This column carries a benchtop robot arm's turning joint above its foot plate, and takes 157 N m of tipping and 82 N m of twist indoors; 200 are needed a year. Measured up from the foot plate, a spigot of 141.8 mm enters 3 mm from below and the joint's ring, with a 142 mm spigot 3 mm deep, sits at 102 mm; both are held by ten M4 screws on a 151 mm circle at 30° steps, none at front or rear, reaching in up to 7 mm, and both are clocked by a 4 mm pin at the front of that circle, the lower one standing 5 mm out of the plate. The joint's motor is lowered in from above on a plate 62 mm wide, with 6 mm corners, that reaches 69 mm to the rear, cables leave to the rear 50 to 62 mm up, and a box behind is hollowed to 160.4 mm.

Both ends need true seats on one axis, so the column is turned from thick 6061 tube, and its holes and window are milled.

The outside is 160 mm, which leaves 0.2 mm to the box. The bore is 142 mm. Each end keeps its 9 mm wall for 14 mm, enough for M4 threads 9 mm deep plus the tap's run-out. Between them the bore opens to 153 mm, leaving 3.5 mm of wall and saving about 0.45 kg.

The rear window is 66 mm wide and starts 36 mm up. It runs out through the top edge, because the rear corners of the motor's plate lie up to 74 mm from the axis, past the 71 mm bore radius, and have to drop through it. The cables use the same opening. Across the window, bending is about 157 N m / 43 cm³ = 3.7 MPa.

The lower pin enters a free 4.1 mm hole, since the spigot already centres the column. The upper pin is pressed in.

CAD program (CadQuery, mm):

```python
"""Base housing. Z starts at the underside of the 24 mm foot plate, so the column stands from Z = 24 to 126; its front faces -X."""

import math
import cadquery as cq


def polar(r, angle):
    return r * math.cos(math.radians(angle)), r * math.sin(math.radians(angle))


def ring(d, count, start=0):
    return [polar(d / 2, start + 360 * k / count) for k in range(count)]


SCREW_D, SCREW_PITCH, TAP_DRILL = 4, 0.7, 3.3
CLOCK_D, CLOCK_IN, CLOCK_HOLE = 4, 5, 4.1  # pressed into one piece, and free in the next, which its pilot centres
PRESS = 0.02
FOOT_T = 24
COLUMN_D = 160
COLUMN_TOP = 126
COLUMN_BORE, COLUMN_PCD, WINDOW_W, WINDOW_Z = 142, 151, 66, 60
COLUMN_PIN = (-COLUMN_PCD / 2, 0)
COLUMN_SCREWS = [p for p in ring(COLUMN_PCD, 12) if abs(p[1]) > 1]
COLUMN_RECESS = (COLUMN_D - 7, FOOT_T + 14, COLUMN_TOP - FOOT_T - 28)


def drill(body, points, z0, z1, d):
    holes = cq.Workplane("XY", origin=(0, 0, z0)).pushPoints(points).circle(d / 2).extrude(z1 - z0)
    return body.cut(holes)


def tap(body, points, z0, z1, run_out=3):
    """Threads from z0 to z1; the tap drill goes on for run_out pitches."""
    body = drill(body, points, z0, z1, SCREW_D)
    return drill(body, points, z1, z1 + math.copysign(run_out * SCREW_PITCH, z1 - z0), TAP_DRILL)


def ream(body, points, z0, z1, d):
    body = drill(body, points, z0, z1, d)
    return drill(body, points, z1, z1 + math.copysign(0.8, z1 - z0), round(d) - 0.2)


column = (
    cq.Workplane("XY", origin=(0, 0, FOOT_T))
    .circle(COLUMN_D / 2)
    .circle(COLUMN_BORE / 2)
    .extrude(COLUMN_TOP - FOOT_T)
    .edges("%CIRCLE")
    .chamfer(0.5)
)
column = drill(column, [(0, 0)], COLUMN_RECESS[1], sum(COLUMN_RECESS[1:]), COLUMN_RECESS[0])

# way to the connector box
window = (
    cq.Workplane("XY")
    .box(COLUMN_D * 3 / 4, WINDOW_W, COLUMN_TOP + 20 - WINDOW_Z, centered=(False, True, False))
    .edges("|X")
    .fillet(11)
    .translate((COLUMN_D / 4, 0, WINDOW_Z))
)
column = column.cut(window)

column = tap(column, COLUMN_SCREWS, FOOT_T, FOOT_T + 9)
column = tap(column, COLUMN_SCREWS, COLUMN_TOP, COLUMN_TOP - 9)
column = drill(column, [COLUMN_PIN], FOOT_T, FOOT_T + CLOCK_IN + 0.5, CLOCK_HOLE)
column = ream(column, [COLUMN_PIN], COLUMN_TOP, COLUMN_TOP - CLOCK_IN, CLOCK_D - PRESS)

result = column
```
